Three of these form a fork that lifts stacks of tinplate blanks, 95 to 265 mm wide and up to 20 kg, off a belt conveyor; with short blanks one of them carries the whole stack. Taking the stack's middle as datum, the blade lies on a lift plate whose edge is 198 mm behind it, with M8 threads at 213 and 257; it passes pulley hubs at 114 to 158 behind, where it may be 52 wide, and under the stack it has 70 between the stack stops. At the lowest point its top is 18 mm below the belts, and the top of a cross shaft lies 41.5 mm below them. A gripper finger 8 mm thick, centred 24 behind the middle, dips 9 mm below the stack. We need 90 a year.

The shaft below the belts sets the depth: at 20 mm the blade clears it by 3.5 mm at the lowest point. Laser-cut 6061 plate keeps the moving mass low.

The outline is 30 wide past the hubs and widens to 60 under the stack, leaving 5 mm to the stops on each side. It ends 39 mm beyond the stack's middle, 8.5 mm short of the narrowest stack's edge. At the lift plate's edge, 196 N x 198 mm on a 30 x 20 section gives 19 MPa.

A groove 14 wide and 15 deep lets the gripper finger in with 3 mm each side and 6 below. Only 5 mm of metal is left there. The widest stack has 163.5 of its 265 mm beyond the groove's rear edge, so 121 N act 82 mm out, and the 60 x 5 section sees 40 MPa, about a sixth of the 240 MPa at which 6061-T6 yields. The two M8 heads need counterbores 9 mm deep, so that they stay below the blade's top. Without the two screw holes the blade can't be fastened. They lie on its centreline, over the lift plate's threads, 213 and 257 mm behind the stack's middle (x = -462 and -506): 9 mm through, counterbored 15 mm wide and 9 deep from the top. At the first hole, 196 N x 213 mm on what is left of the 30 x 20 section gives at most 38 MPa, just under the groove's 40.

The model, in CadQuery:

```python
"""Lift blade. Narrow between the head pulleys, wide under the stack; with short blanks an end finger dips into its groove.
The stack's middle lies at x = -249, and the lift plate behind it, toward -x; z = 0 is the blade's underside."""

import cadquery as cq

BLADE_H = 20
BLADE_W = 30
BLADE_X = (-520, -210)
PADDLE_X = -355
PADDLE_W = 60
GIRDER_X = -375
HG25_HEIGHT = 36  # the low block, HGL25CA
HG20_HEIGHT = 30
CARRIAGE_X = GIRDER_X + HG25_HEIGHT
CARRIAGE_T = 20
ARM_T = 80
ARM_BACK = CARRIAGE_X + CARRIAGE_T + HG20_HEIGHT
ARM_X = ARM_BACK + ARM_T / 2
BRIDGE_W = 40
END_FINGER_T = 8
BLADE_GROOVE = (ARM_X - (BRIDGE_W + END_FINGER_T) / 2, END_FINGER_T + 6, 15)  # for an end finger's tip: its middle, width and depth

BLADE_BOLTS = (BLADE_X[0] + 14, BLADE_X[0] + 58)  # over the lift plate's M8 threads

half = [(BLADE_X[0], BLADE_W / 2), (PADDLE_X, BLADE_W / 2), (PADDLE_X + 20, PADDLE_W / 2), (BLADE_X[1], PADDLE_W / 2)]

groove = (
    cq.Workplane("XY", origin=(BLADE_GROOVE[0], 0, BLADE_H - BLADE_GROOVE[2]))
    .box(BLADE_GROOVE[1], PADDLE_W, BLADE_GROOVE[2], centered=(True, True, False))
)

result = (
    cq.Workplane("XY")
    .polyline(half + [(x, -y) for x, y in half[::-1]])
    .close()
    .extrude(BLADE_H)
    .edges("|Z")
    .fillet(5)
    .faces(">Z")
    .workplane(origin=(0, 0, BLADE_H))
    .pushPoints([(x, 0) for x in BLADE_BOLTS])
    .cboreHole(9, 15, 9)  # counterbored from the top for M8 cap screws
    .cut(groove)
)
```
